- SFP+ plug's main shielding half; 200,000/year; 0–70°C; tools open along z.
- Datum, mm: x from cage stop to nose, z up from underside.
- Cage: body 13.55×8.55×47.5; last 10.4 open below, 11.9×5.4.
- Upper half: seam z 4.5; tongue 11.2×0.9, top z 7.5, to x 45.8; M1.6×8 screws at (−6.5, ±5.25), heads z 9.2.
- Card: 11.6×1, underside z 2.25; R1 notches (28.5, 5.8), (32, −5.8); 40 N rearward.
- Latch: Ø1×13 pin at x −2.4, z −0.25, 90 N; tail stops at z 0.85; 2-wide ramp behind x −7.75, to z 2.45; nose 4.8 wide, to z 2.0.
- Slider: 7.1×1.2 from z 0.95; waist 5.1, x −6.6 to −3.6; stroke 1.7.
- Springs: Ø1.7×2.7 upward from (1.2, ±1.4, 1.1); Ø1.6×4.6 forward from (−6.5, 0, 1.7).
- Cable, axis z 6: hexagonal ferrule 5.25×4 from x −6.8, 90 N; braid 4.8, clamped to 4.4; sleeve 5.3.
- Shield band: 13.45×8.35×0.15, x 3.8–11; hooks y ±2.15, x 6.6–10.2; spring fingers back to x 0.2, with 0.2 to flex inward.
- Side label: 28.6×6.6×0.05, sunk in the −y side across the seam, centre x 26.9, z 4.1.

Zinc, die cast and nickel plated, shields, earths and takes screw threads. Because the tools open along z only, every pocket opens up or down. The one drilled feature is the pin's 1.05 mm hole.

Beside the connector opening 0.6 to 0.8 mm of wall remains, too little for a screw. A bridge over the nose, from x 44.4, therefore holds the upper half's tongue, and the screws go at the rear. Their cored pilots are 1.5 mm wide and 4 mm deep, and 3.3 mm of screw enters them.

The pin reaches 2.7 mm into the wall on each side of the latch, so 90 N bears with 45/(2.7 × 1) = 17 MPa. Two keys of 0.95 mm radius locate the card and take its 40 N at about 23 MPa.

Two lugs, 1.3 mm long, fill the slider's waist except for its 1.7 mm stroke. Their lower ends also stop the latch's tail. A saddle rises to the cable's axis, so that the clamp holds the lower half of the braid.

The part in CadQuery (millimetres):

```python
"""Lower shell."""

import math
import cadquery as cq

WIDTH, HEIGHT, LENGTH = 13.55, 8.55, 47.5
OPEN_X, OPEN_W, OPEN_H = 37.1, 11.95, 5.4  # clear width up to the top of the host's connector
TOOTH_X = 2.5
TOOTH_L = 2.6
SEAM, DRAFT, CORE_DRAFT, LEAST_DRAFT, EDGE_R, BODY_R = 4.5, 1, 2, 0.5, 0.25, 0.4
BLOCK_X, BLOCK_W, BLOCK_TOP, BLOCK_BOTTOM, REAR_DRAFT = -10.6, 13.8, 10.3, -1.4, 3
STEP_FOOT, STEP_TOP = -9.4, -9.7
LEDGE_X, LEDGE_TOP = -11.8, 1.9
BRIDGE_X, BRIDGE_Z, SEAM_R = 44.4, 6.5, 0.9
LEAD_L, LEAD_H, HEEL_H = 1.5, 0.7, 0.4
TONGUE_L = 1.4
TONGUE_TOP = 7.5
WALL, ROOM_X, ROOM_W, DECK, LIP_X = 0.9, -2, 11.9, 3.1, 13
RELIEF = 0.2
THROAT_W = 10.6
PLAY, CLOSE_PLAY, RECESS, SIDE_RECESS = 0.1, 0.05, 0.1, 0.06
SCREW_X = -6.5
SCREW_Y = 5.25
PILOT_D, PILOT_DEPTH = 1.5, 4  # cored for thread-forming screws
PIN_X = -2.4
PIN_Z = -0.25
PIN_HOLE = 1.05
HUB_R = 1.1
TAIL_X = -9.85
NOSE_W = 4.8
NOSE_TOP = 1.1
NOSE_ROOF = 2.25
SLIDER_W = 7.1
SLIDER_T = 1.2
WAIST_W = 5.1
SIDE_PLAY = 0.15
BAR_X = -8.1
BAR_L = 0.9
CAM_W = 2
CAM_TOP = 2.45
LUG_X = -6.6
LUG_L = 1.3
SPRING_X = 1.2
SPRING_Y = 1.4
SPRING_D = 1.7
SPRING_L = 2.7
RETURN_X = -6.5
RETURN_D = 1.6
RETURN_L = 4.6
LATCH_TOP = PIN_Z + HUB_R
SLIDER_Z = LATCH_TOP + PLAY
CEILING = SLIDER_Z + SLIDER_T + PLAY
RETURN_Z = LATCH_TOP + CLOSE_PLAY + RETURN_D / 2
CABLE_Z = 6
BOOT_D = 5.3
SQUEEZE = 0.08
CLAMP_D = 4.4
CLAMP_X = -8.6
CLAMP_L = 1.7
SADDLE_W = 6.8
FERRULE_L = 4
CRIMP_AF = 5.25  # after crimping, with the bore closed to the clamp's size
FERRULE_X = CLAMP_X + CLAMP_L + PLAY
SKIRT_T, SKIRT_R, SKIRT_W, SKIRT_H, SKIRT_END, SKIRT_VEE, VEE_Y = 0.15, 0.6, 13.45, 8.35, 11, 9.6, 5.8
FINGER_ROOT = 3.6
FLAP_Y = 2.65
HOOK_X = 6.6
HOOK_L = 3.6
HOOK_LEG = 0.65
KEEL_W = 2.2
SKIRT_Z = (HEIGHT - SKIRT_H) / 2
CARD_Z = 2.25
CARD_T = 1
CARD_W = 11.6
CARD_SEAT = 9.5
KEYS, KEY_R = [(28.5, CARD_W / 2), (32, -CARD_W / 2)], 1  # staggered, so the card fits one way only
LABEL_X = 26.9
LABEL_L = 28.6
LABEL_R = 1.2
TOP_LABEL_W = 11.2


def lean(height, angle=DRAFT):
    return abs(height) * math.tan(math.radians(angle))


def rear_x(z):
    """The lower shell's rear face, which goes on downward as the shut-off that opens the slider's slot."""
    return BLOCK_X + (z - LEDGE_TOP) * math.tan(math.radians(REAR_DRAFT))


def pad(x0, x1, width, z0, z1, draft=CORE_DRAFT, corner=0.0, edge=0.0, y=0.0):
    """A drafted pad or pocket, full size at z0 and narrowing to z1, with round corners and a round far edge."""
    outline = cq.Sketch().rect(x1 - x0, width)
    if corner:
        outline = outline.vertices().fillet(corner)
    plane = cq.Plane(origin=((x0 + x1) / 2, y, z0), xDir=(1, 0, 0), normal=(0, 0, z1 - z0))
    body = cq.Workplane(plane).placeSketch(outline).extrude(abs(z1 - z0), taper=draft)
    if edge:
        body = body.edges(">Z" if z1 > z0 else "<Z").fillet(edge)
    return body


def side_view(points, width, rounds=()):
    """An outline of (x, z) points drawn across the plug; rounds are (point's number, radius)."""
    body = cq.Workplane("XZ", origin=(0, width / 2, 0)).polyline(points).close().extrude(width)
    for i, radius in rounds:
        x, z = points[i]
        body = body.edges("|Y").edges(cq.selectors.NearestToPointSelector((x, 0, z))).fillet(radius)
    return body


def barrel(x0, x1, width, z0, z1, top_r, bottom_r):
    """A length of both shells' outside, widest at the seam."""
    half = [(width / 2 - lean(z - SEAM), z) for z in (z0, SEAM, z1)]
    return (
        cq.Workplane("YZ", origin=(x0, 0, 0))
        .polyline([*half, *[(-y, z) for y, z in half[::-1]]])
        .close()
        .extrude(x1 - x0)
        .edges("|X and >Z")
        .fillet(top_r)
        .edges("|X and <Z")
        .fillet(bottom_r)
    )


def envelope():
    """The outside of both shells: rear block, relief under the fingers, seat of the skirt, body."""
    front, heights = SKIRT_END + PLAY, (BLOCK_BOTTOM - 1, SEAM, BLOCK_TOP + 1)
    label = [LABEL_X + side * (LABEL_L / 2 + PLAY) for side in (-1, 1)]
    body = barrel(LEDGE_X - 1, 1, BLOCK_W, BLOCK_BOTTOM, BLOCK_TOP, EDGE_R, EDGE_R)
    body = body.cut(
        side_view([*[(-lean(z - SEAM, LEAST_DRAFT), z) for z in heights], (2, heights[-1]), (2, heights[0])], BLOCK_W + 1)
    )
    for x0, x1, sunk in [(-1, FINGER_ROOT, SKIRT_T + RELIEF), (FINGER_ROOT, front, SKIRT_T)]:
        body = body.union(
            barrel(x0, x1, SKIRT_W - 2 * sunk, SKIRT_Z + sunk, SKIRT_Z + SKIRT_H - sunk, SKIRT_R, SKIRT_R)
        )
    # The side label's recess runs out at both edges, so that the dies need no slides
    for x0, x1, sunk in [(front, label[0], 0), (*label, SIDE_RECESS), (label[1], LENGTH + 1, 0)]:
        body = body.union(barrel(x0, x1, WIDTH - sunk, 0, HEIGHT, BODY_R, EDGE_R).translate((0, sunk / 2, 0)))
    vee = (
        cq.Workplane("XY", origin=(0, 0, HEIGHT))
        .polyline([(SKIRT_VEE + PLAY, 0), (front, -VEE_Y), (front, VEE_Y)])
        .close()
        .extrude(-WALL)
    )
    top_label = pad(*label, TOP_LABEL_W + 2 * PLAY, HEIGHT - RECESS, HEIGHT - RECESS + 1, 0, corner=LABEL_R + PLAY)
    return body.union(vee).cut(top_label)


def cradle():
    # The cable's bed, open upward: round for the sleeve, narrow on the braid, six-sided for the ferrule
    bed = cq.Workplane("XY")
    for x0, x1, d, six_sided in [
        (LEDGE_X, ROOM_X + 1, CLAMP_D, False),
        (LEDGE_X, CLAMP_X, BOOT_D - SQUEEZE, False),
        (FERRULE_X - PLAY, FERRULE_X + FERRULE_L + 2 * PLAY, CRIMP_AF + PLAY, True),
    ]:
        section = cq.Workplane("YZ", origin=(x0, 0, CABLE_Z))
        section = section.polygon(6, d / math.cos(math.pi / 6)) if six_sided else section.circle(d / 2)
        bed = bed.union(section.extrude(x1 - x0).intersect(pad(x0, x1, BLOCK_W, CABLE_Z, CABLE_Z - 5, DRAFT)))
    return bed


def host_opening(end, top):
    return pad(OPEN_X, end, OPEN_W + 2 * lean(OPEN_H, LEAST_DRAFT), 0, top, LEAST_DRAFT)


def lower_casting():
    profile = [
        (rear_x(CABLE_Z), CABLE_Z),
        (BLOCK_X, LEDGE_TOP),
        (LEDGE_X, LEDGE_TOP),
        (LEDGE_X, LATCH_TOP),
        (BLOCK_X + 0.1, LATCH_TOP),
        (BLOCK_X + 0.2, BLOCK_BOTTOM + 0.5),
        (BLOCK_X + 1.2, BLOCK_BOTTOM - 0.5),
        (LENGTH - 4 * LEAD_L, -HEEL_H),
        (LENGTH - lean(SEAM), HEEL_H),
        (LENGTH, SEAM),
        (LENGTH - lean(SEAM), HEIGHT - LEAD_H),
        (LENGTH - 2 * LEAD_L, HEIGHT + LEAD_H),
        (BRIDGE_X + lean(SEAM), HEIGHT + LEAD_H),
        (BRIDGE_X, SEAM),
        (STEP_FOOT, SEAM),
        (STEP_TOP, CABLE_Z),
    ]
    body = envelope().intersect(side_view(profile, BLOCK_W + 1, [(2, 0.3), (3, 0.3), (8, 0.6), (13, SEAM_R)]))

    # Opening for the host connector, and the pocket under the bridge for the upper shell's tongue
    body = body.cut(host_opening(LENGTH + 1, BRIDGE_Z))
    body = body.cut(host_opening(BRIDGE_X + TONGUE_L + 0.4, TONGUE_TOP + PLAY))

    # Deck, card ledges, floor and the sill under the card
    body = body.cut(pad(ROOM_X, SKIRT_END, THROAT_W, SEAM, DECK, corner=0.6))
    body = body.cut(pad(TOOTH_X + TOOTH_L + 1.3, LIP_X, THROAT_W, SEAM, CARD_Z))
    body = body.cut(pad(SKIRT_END + WALL, OPEN_X + 2, ROOM_W, SEAM, CARD_Z))
    body = body.cut(pad(LIP_X, OPEN_X - WALL, CARD_SEAT, CARD_Z, WALL - RECESS, corner=1, edge=0.4))
    body = body.cut(pad(OPEN_X - 3, OPEN_X + 2, CARD_SEAT, CARD_Z, CARD_Z - 0.3))
    keys = (
        cq.Workplane("XY", origin=(0, 0, CARD_Z))
        .pushPoints(KEYS)
        .circle(KEY_R - CLOSE_PLAY)
        .extrude(CARD_T - PLAY, taper=DRAFT)
        .intersect(cq.Workplane("XY").box(2 * LENGTH, ROOM_W + WALL, 2 * HEIGHT))  # the keys end within the walls
    )
    body = body.union(keys)

    # A saddle carries the braid's clamp up to the cable's axis; pilots for the screws
    body = body.union(pad(STEP_TOP - PLAY, CLAMP_X + CLAMP_L - PLAY, SADDLE_W, SEAM, CABLE_Z))
    body = body.cut(cradle())
    pilots = (
        cq.Workplane("XY", origin=(0, 0, SEAM))
        .workplane(invert=True)
        .pushPoints([(SCREW_X, SCREW_Y), (SCREW_X, -SCREW_Y)])
        .circle(PILOT_D / 2)
        .extrude(PILOT_DEPTH, taper=DRAFT)
    )
    body = body.cut(pilots)

    # Underside: the ledge that carries the slider, the channel for slider and latch, the stop lugs
    channel = SLIDER_W + 2 * SIDE_PLAY
    body = body.union(pad(LEDGE_X, BLOCK_X + 1, channel + 2 * WALL, LATCH_TOP + 0.4, LATCH_TOP - WALL, 0))
    body = body.cut(pad(LEDGE_X - 1, BLOCK_X + 1, channel, CEILING, LATCH_TOP, 0))
    mouth = channel + 2 * lean(CEILING - BLOCK_BOTTOM, REAR_DRAFT)
    body = body.cut(pad(rear_x(BLOCK_BOTTOM), 0.3, mouth, BLOCK_BOTTOM, CEILING, REAR_DRAFT, corner=0.6, edge=0.3))
    body = body.cut(
        pad(-1.5, TOOTH_X + TOOTH_L + 0.4, NOSE_W + 4 * SIDE_PLAY, 0, NOSE_ROOF, corner=0.6, edge=0.2)
    )
    body = body.cut(pad(TAIL_X - PLAY, BAR_X - 0.5, CAM_W + 4 * SIDE_PLAY, CEILING, CAM_TOP + PLAY))
    for side in (-1, 1):
        body = body.union(
            pad(LUG_X, LUG_X + LUG_L, 1.4, CEILING, LATCH_TOP, DRAFT, y=side * (WAIST_W / 2 + SIDE_PLAY + 0.7))
        )

    # Groove and post for the slider's spring, and the latch springs' pockets in their tower
    body = body.cut(
        pad(RETURN_X, RETURN_X + RETURN_L + PLAY, RETURN_D + 2 * PLAY, CEILING, RETURN_Z + RETURN_D / 2 + CLOSE_PLAY)
    )
    body = body.union(pad(BAR_X + BAR_L + CLOSE_PLAY, RETURN_X, RETURN_D - PLAY, CEILING, SLIDER_Z, LEAST_DRAFT))
    body = body.union(pad(SPRING_X - 2, SPRING_X + 1.9, 2 * SPRING_Y + 3.8, DECK, SEAM, corner=1.5))
    pockets = (
        cq.Workplane("XY", origin=(0, 0, CEILING))
        .pushPoints([(SPRING_X - PLAY, SPRING_Y), (SPRING_X - PLAY, -SPRING_Y)])
        .circle(SPRING_D / 2 + 0.25)
        .extrude(NOSE_TOP + SPRING_L - CEILING, taper=CORE_DRAFT)
    )
    body = body.cut(pockets)

    # Slots for the skirt's hooks, and between them a keel on which the cage's tab slides
    seat, slot = SKIRT_Z + SKIRT_T, FLAP_Y - 2 * PLAY - KEEL_W / 2
    body = body.union(pad(TOOTH_X + TOOTH_L + 0.4, SKIRT_END + 1, KEEL_W, seat, 0))
    for side in (-1, 1):
        body = body.cut(
            pad(
                HOOK_X - CLOSE_PLAY,
                HOOK_X + HOOK_L + CLOSE_PLAY,
                slot,
                seat,
                seat + HOOK_LEG + PLAY,
                y=side * (KEEL_W + slot) / 2,
            )
        )
    return body


pin_hole = cq.Workplane("XZ", origin=(PIN_X, BLOCK_W, PIN_Z)).circle(PIN_HOLE / 2).extrude(2 * BLOCK_W)

result = lower_casting().cut(pin_hole)
```
